At the front end of a drone's belly hatch, one M3 screw needs a firm thread inside the body. The screw comes up from below at x 319 on the centre line, where the shell's inner face is at z −77. Toward the sides this face rises by about 12 mm before it meets two upright plywood frames, whose inner faces are 50 mm from the centre. The hatch comes off at every battery change, and if the pack broke loose at 4 g, this screw would bear about 32 N. One is needed per aircraft, 40 a year.

The underside has to follow a doubly curved shell, which a sawn or laser-cut strip wouldn't do. Printed PA12 takes the curve at no extra cost.

The block is a bar 12 mm long in x that spans the full width between the frames, less 0.1 mm of glue at each end. It is bonded to both frames and to the shell, so the 32 N spreads over long joints.

Frequent opening would wear out a thread in nylon, so a 4 mm hole, 7 mm deep, takes a hot-set M3 insert 5 mm long. The middle is 10 mm high, which leaves 3 mm above the hole. From there the top slopes up toward the sides along with the shell, so the bar keeps roughly that depth to its ends without the mass of a full block.

The model, in FreeCAD:

```python
"""Nose hatch block. Follows the belly where it rises toward the nose."""

import FreeCAD as App
import Part
from FreeCAD import Vector
import math

BOND = 0.1  # glue line
ROOT_Y, ROOT_LE, ROOT_TE = 180, 364, -84  # y, and x of the leading and trailing edge
EDGE = 0.85
FOIL = (1.9, 3.2, 3.9, 4.3, 4.3, 3.7, 2.3)
ROW_STEP, SHELL = 30, 1
BODY_ROWS = [(0, 613, -135, 25, 45, 57, 65, 79, 99, 104, 76),
             (30, 603, -135, 23, 41, 53, 61, 74, 95, 101, 72),
             (60, 571, -135, 21, 36, 47, 54, 64, 82, 89, 56),
             (90, 523, -130, 17, 30, 39, 44, 49, 56, 54, 25),
             (120, 465, -120, 14, 24, 30, 33, 35, 35, 28, 9),
             (150, 408, -105, 11, 18, 23, 25, 25, 23, 16, 3)]
BELLY = 78
KEEL_Y = 50
NOSE_BLOCK_X = 319
HATCH_BLOCK = (12, 14)
INSERT_D, INSERT_LENGTH = 4, 5  # M3 heat-set inserts


def curve(values):
    """The natural cubic spline through evenly spaced values, as a function of their index."""
    n = len(values) - 1
    bend = [0.0] * (n + 1)
    for _ in range(20):
        for i in range(1, n):
            bend[i] = (6 * (values[i - 1] - 2 * values[i] + values[i + 1]) - bend[i - 1] - bend[i + 1]) / 4

    def at(s):
        i = min(max(math.floor(s), 0), n - 1)
        b, a = s - i, i + 1 - s
        return a * values[i] + b * values[i + 1] + ((a ** 3 - a) * bend[i] + (b ** 3 - b) * bend[i + 1]) / 6
    return at


root_row = (ROOT_LE, ROOT_TE, *(EDGE + h * (ROOT_LE - ROOT_TE) / 100 for h in FOIL), EDGE)
half = [row[1:] for row in BODY_ROWS] + [root_row]
body_columns = [curve(column) for column in zip(*half[:0:-1], *half)]


def body_row(y):
    return tuple(column((y + ROOT_Y) / ROW_STEP) for column in body_columns)


def profile(y):
    le, te, *heights = body_row(y)
    height = curve([0, *heights])
    return lambda t: Vector(le - (le - te) * t * t, y, height(8 * t))


def normal(y, t):
    across = profile(y + 0.1)(t) - profile(y - 0.1)(t)
    section = profile(y)
    n = across.cross(section(t + 1e-4) - section(t - 1e-4))
    n.normalize()
    return n


def spot(y, t, wall=0):
    """The point at t * t of the chord, on the surface or that far inside it."""
    n = normal(y, t)
    p = profile(y)(t) - Vector(n.x, 0, n.z) * (wall / (n.x ** 2 + n.z ** 2))
    return Vector(p.x + (wall if t == 1 else 0), y, -p.z if t else 0)


def spline(points):
    bs = Part.BSplineCurve()
    bs.interpolate(Points=points, Parameters=[float(k) for k in range(len(points))])
    return bs.toShape()


def closed(points, *corners):
    return Part.Wire([spline(points), *Part.makePolygon([points[-1], *corners, points[0]]).Edges])


def half_section(y, wall, run_out=1):
    """The belly's outline, carried on past the chord plane."""
    points = [spot(y, k / 16, wall) for k in range(17)]
    return closed(points, Vector(points[-1].x - run_out, y, 10), Vector(points[0].x + 1, y, 10))


INSIDE_BELLY = SHELL + BOND - BELLY

aft, top = NOSE_BLOCK_X - HATCH_BLOCK[0] / 2, INSIDE_BELLY + HATCH_BLOCK[1] + 8

hull = Part.makeLoft([half_section(y, SHELL + BOND) for y in range(-ROOT_Y - 10, ROOT_Y + 11, 10)], True, False)

# the underside of the box is the flat of the belly
block = hull.common(Part.makeBox(HATCH_BLOCK[0], 2 * (KEEL_Y - BOND), top - INSIDE_BELLY,
                                 Vector(aft, BOND - KEEL_Y, INSIDE_BELLY)))

channel = Part.Face(Part.makePolygon([
    Vector(aft, -14, INSIDE_BELLY + 10),
    Vector(aft, 14, INSIDE_BELLY + 10),
    Vector(aft, KEEL_Y - 4, top),
    Vector(aft, 4 - KEEL_Y, top),
    Vector(aft, -14, INSIDE_BELLY + 10),
])).extrude(Vector(HATCH_BLOCK[0], 0, 0))
block = block.cut(channel)

hole = Part.makeCylinder(INSERT_D / 2, INSERT_LENGTH + 2, Vector(NOSE_BLOCK_X, 0, INSIDE_BELLY))
block = block.cut(hole)

result = block
Part.show(result)
```
